- Second shaft of a small gear motor in a toy: takes the drive from the motor's pinion and hands it on to the next wheel.
- Turns on a fixed steel pin of 2 mm between two bosses 6.1 mm apart. Datum: the inner boss's face.
- Motor pinion: acetal, 10 teeth, module 0.5, 20 degrees, shift +0.3; 13 mm away, from 2.15 to 6.15 mm.
- Next wheel: acetal, 44 teeth, same module, shift -0.3; 14 mm away, from 0.45 to 2.95 mm.
- The first stage reduces by 4.2.
- The motor runs at up to 12,500 rpm and brings 2.5 N mm at most.
- Greased for life, closed case, quiet enough for a classroom.
- 40,000 a year.

The reduction and the 13 mm centres give a wheel of 42 teeth, and the 14 mm centres a pinion of 12. The pinion has a shift of +0.3, without which so few teeth would be undercut. The wheel has -0.3, which keeps the centre distance standard.

One moulding carries both, so no joint has to pass the torque. The wheel runs from 3.45 to 5.95 mm, inside the motor pinion's length and 0.5 mm clear of the next wheel. The small pinion starts at 0.15 mm and overlaps that wheel by 0.3 mm at its free end. The whole is 5.8 mm long and floats by 0.3 mm.

The pinion's teeth carry 2.5 x 4.2 / 3 = 3.5 N. With a form factor of 0.3 that is 3.5 / (2.5 x 0.5 x 0.3) = 9 MPa, light work for PA6. I choose PA6 because both partners are acetal, and unlike plastics wear less on each other. The bore is 2.15 mm. Both sets of teeth lie in one mould half, so they stay concentric.

The model, in build123d:

```python
"""First cluster. z = 0 lies 2.55 mm from the inner boss's face, and z runs toward the other boss."""

import math
from build123d import *

MODULE, PRESSURE_ANGLE, SHIFT, BACKLASH = 0.5, 20, 0.3, 0.1
PINION_TEETH = 12
FIRST_TEETH = 42
FIRST_Z = (0.9, 3.4)
SECOND_Z = (-2.1, 0.4)
OVERHANG = 0.3  # of a pinion past the wheel that it drives
GEAR_BORE = 2.15
NEAR, FAR = SIDES = (-1, 1)


def teeth(count, shift, phase=0):
    """An involute spur outline with a tooth on +x, turned by phase pitches."""
    pressure = math.radians(PRESSURE_ANGLE)
    pitch_r = MODULE * count / 2
    base, tip, root = pitch_r * math.cos(pressure), pitch_r + MODULE * (1 + shift), pitch_r - MODULE * (1.25 - shift)
    half = (MODULE * (math.pi / 2 + 2 * shift * math.tan(pressure)) - BACKLASH / 2) / (2 * pitch_r) + math.tan(pressure) - pressure

    def point(k, side, r):
        roll = math.acos(min(base / r, 1))
        angle = (k + phase) * 2 * math.pi / count + side * (half - math.tan(roll) + roll)
        return (r * math.cos(angle), r * math.sin(angle))

    start = max(base, root)
    edges = []
    for k in range(count):
        for side in SIDES:
            edges.append(Edge.make_three_point_arc(*(point(k, side, r) for r in (start, (start + tip) / 2, tip))))
            if root < base:
                edges.append(Edge.make_line(point(k, side, root), point(k, side, base)))
        edges += [Edge.make_line(point(k, -1, tip), point(k, 1, tip)), Edge.make_line(point(k, 1, root), point(k + 1, -1, root))]
    with BuildSketch() as outline:
        make_face(edges)
    return outline.sketch


def toothed(count, z0, z1):
    """A wheel, or a shifted pinion that turns a gap to its wheel."""
    with BuildPart() as part:
        with BuildSketch(Plane.XY.offset(z0)):
            add(teeth(count, SHIFT, 0.5) if count <= PINION_TEETH else teeth(count, -SHIFT))
        extrude(amount=z1 - z0)
    return part.part


count = FIRST_TEETH
faces = FIRST_Z
driven = SECOND_Z

with BuildPart() as part:
    add(toothed(count, *faces))
    add(toothed(PINION_TEETH, driven[0] - OVERHANG, faces[0]))
    Hole(GEAR_BORE / 2)

result = part.part
```
